A syringe's piston is a wire only 0.483 mm thick, and this part stiffens its outer end and gives the push button a thicker stem to grip. With the plunger pushed home, and measured back from the rear face of the finger flange, the button's front face is at 13.1 mm and the floor of its blind hole at 14.1 mm, where the wire also ends; the hole is drilled to suit this part. It must stay clear of the flange, holds under a 1 N push and light pulls, may be wiped with solvent, and is needed 50,000 times a year.

Stock 304 tube does this job with no machining beyond a cut. It is sawn to 11.7 mm, tumbled to remove burrs, slipped over the wire and crimped, so its bore closes to the wire's 0.483 mm.

The outside is 0.8 mm. Bending stiffness goes with the fourth power of diameter, so if sleeve and wire bend as one the stem is (0.8 / 0.483)⁴ = 7.5 times as stiff as the bare wire.

One millimetre sits in the button and 10.7 mm shows. That leaves 2.4 mm to the flange with the plunger home, so the sleeve cannot touch it first. Its end is flush with the wire's, so a push passes from the button straight into the wire and the crimps carry only the pull.

CAD program (CadQuery, mm):

```python
"""Stem sleeve, built along z from its flange end toward the button.

SLEEVE_AT and BUTTON_AT count from the barrel's zero line, 75 mm ahead of the flange's rear face.
"""

import cadquery as cq

BORE_D = 0.486  # of the glass barrel, shrunk on a mandrel to ±0.001: with its wire it delivers 9.93 to 10.02 µl over the stroke
PLAY = 0.003  # ±0.001: each gauged bore gets a wire of its grade, and a liquid film seals the rest
WIRE_D = BORE_D - PLAY
SLEEVE_D = 0.8
SLEEVE_BORE_D = WIRE_D  # as crimped
SLEEVE_AT = 77.4
BUTTON_AT = 88.1
BUTTON_HOLE_DEPTH = 1
WIRE_L = BUTTON_AT + BUTTON_HOLE_DEPTH
SLEEVE_L = WIRE_L - SLEEVE_AT

result = (
    cq.Workplane("XY")
    .circle(SLEEVE_D / 2)
    .circle(SLEEVE_BORE_D / 2)
    .extrude(SLEEVE_L)
)
```
